A wall must part the robot's computer bay, in front, from its cargo bay. Datum: the robot's centre at ground level, x sideways, y rearward, z up. The wall's rear face is at y = -156.

- Deck at z = 298. On it lie nuts 11 mm across and 4 high at (±161, -160), and frame feet from x = ±225 outward.
- Side frames: inner faces at x = ±249, M5 screws at y = -172, z = 330 and 560.
- Roof: underside at z = 628, M5 screws at (±70, -172).
- A sliding lid shuts against a foam strip on the rear face, 474 mm long, at z = 619. Its runners pass from x = ±240 outward, above z = 591. Stop screws under them, at x = ±243, reach down to z = 587 and hit the wall with 65 N.
- A cover plate, about 3 kg with its electronics, closes an opening from the rear: M4 at x = ±197, z = 335, 455, 575. A display of 338 x 246 mm must pass through.

We need 1,000 a year.

The wall stands on the deck and ties the frames and the roof together, so it needs flanges at both sides and at the top. I bend it from 1.9 mm 5052 sheet. The flanges run 28 mm forward, into the computer's bay, so the cargo side stays smooth. Pressed-in nuts take the frames' M5 and the cover's M4 screws.

Between the runners it rises to the roof at x = ±237, which gives the foam strip a straight land. Outside that it steps down to shoulders at z = 590, 0.8 mm below the runners. The stop screws hang 3 mm lower than the shoulders, so they land on the sheet close to the side flanges.

The opening is 372 x 260 mm. The display passes with 17 mm on each side and 7 above and below, and 11 mm of sheet remains to the cover's screws. Four notches in the foot, 8 mm high, step over the deck's nuts and the frames' feet.

The model, in FreeCAD:

```python
"""Bulkhead."""

import FreeCAD as App
import Part
from FreeCAD import Vector

X, Y, Z = Vector(1, 0, 0), Vector(0, 1, 0), Vector(0, 0, 1)
BOTH = (-1, 1)
THIN = 1.9
CLEAR = {3: 3.4, 4: 4.5, 5: 5.5, 6: 6.6, 8: 9, 10: 11}
CLINCH = {4: (5.4, 7.9, 2), 5: (6.4, 8.7, 2), 6: (8.7, 11, 4)}  # shank, body, height
SPRING_AT = (161, 160)
DECK_TOP = 298
FRAME_X = 251
FRAME_FOOT = 225
FRAME_INSIDE = FRAME_X - THIN
BULKHEAD_Y = -156
ROOF_UNDER = 628
BULKHEAD_FACE = BULKHEAD_Y - THIN
BULKHEAD_SCREWS = [(FRAME_X, -172, z) for z in (330, 560)]
SERVICE_OPENING = (-186, 186, 326, 586)
SERVICE_SCREWS = [(s * 197, BULKHEAD_Y, z) for s in BOTH for z in (335, 455, 575)]
ROOF_SCREWS = [(s * 70, y, ROOF_UNDER) for y in (-172, -361) for s in BOTH]
RUNNER_X = (240, 257)
WEB_UNDER = 591
SEAL_HALF = RUNNER_X[0] - 3


def mirrored(points):
    return [(s * p[0], *p[1:]) for s in BOTH for p in points]


def box(x0, x1, y0, y1, z0, z1):
    return Part.makeBox(x1 - x0, y1 - y0, z1 - z0, Vector(x0, y0, z0))


def rounded(block, r, way, chosen=lambda p: True):
    """Rounds the edges of a block that run along a direction, where their middles are chosen."""
    edges = [e for e in block.Edges
             if abs(e.tangentAt(e.FirstParameter).dot(way)) > 0.99 and chosen(e.CenterOfMass)]
    return block.makeFillet(r, edges)


def window(x0, x1, z0, z1, r):
    """A cutter with round corners, through the upright sheet."""
    return rounded(box(x0, x1, BULKHEAD_FACE - 1, BULKHEAD_Y + 1, z0, z1), r, Y)


def punch(points, way, d, reach=4):
    """Cutters for holes through the sheet that lies at these points."""
    return [Part.makeCylinder(d / 2, 2 * reach, Vector(*p) - way * reach, way) for p in points]


lip = BULKHEAD_Y - 28

# Web with side flanges; the inside bend radius is one thickness
bottom, top = DECK_TOP + 10, WEB_UNDER - 0.8
inner_x = FRAME_INSIDE - THIN


def at_web(p):
    return p.y > BULKHEAD_Y - 5


outer = rounded(box(-FRAME_INSIDE, FRAME_INSIDE, lip, BULKHEAD_Y, bottom, top), 2 * THIN, Z, at_web)
inner = rounded(box(-inner_x, inner_x, lip - 5, BULKHEAD_FACE, bottom - 1, top + 1), THIN, Z, at_web)
sides = outer.cut(inner)


# Web with the roof flange
def at_roof(p):
    return at_web(p) and p.z > ROOF_UNDER - 5


outer = rounded(box(-SEAL_HALF, SEAL_HALF, lip, BULKHEAD_Y, DECK_TOP, ROOF_UNDER), 2 * THIN, X, at_roof)
inner = rounded(box(-SEAL_HALF - 1, SEAL_HALF + 1, lip - 5, BULKHEAD_FACE, DECK_TOP - 5, ROOF_UNDER - THIN), THIN, X, at_roof)
roof = outer.cut(inner)

part = sides.fuse(roof).removeSplitter()

cutters = []
for x, w in ((SPRING_AT[0], 20), (RUNNER_X[0], 2 * (RUNNER_X[0] - FRAME_FOOT + 2))):
    for s in BOTH:
        cutters.append(window(s * x - w / 2, s * x + w / 2, DECK_TOP - 8, DECK_TOP + 8, 3))
cutters += punch(mirrored(BULKHEAD_SCREWS), X, CLINCH[5][0], 6)
cutters += punch(ROOF_SCREWS, Z, CLEAR[5], 6)
cutters.append(window(*SERVICE_OPENING, 8))
cutters += punch(SERVICE_SCREWS, Y, CLINCH[4][0])

result = part.cut(cutters).removeSplitter()
Part.show(result)
```
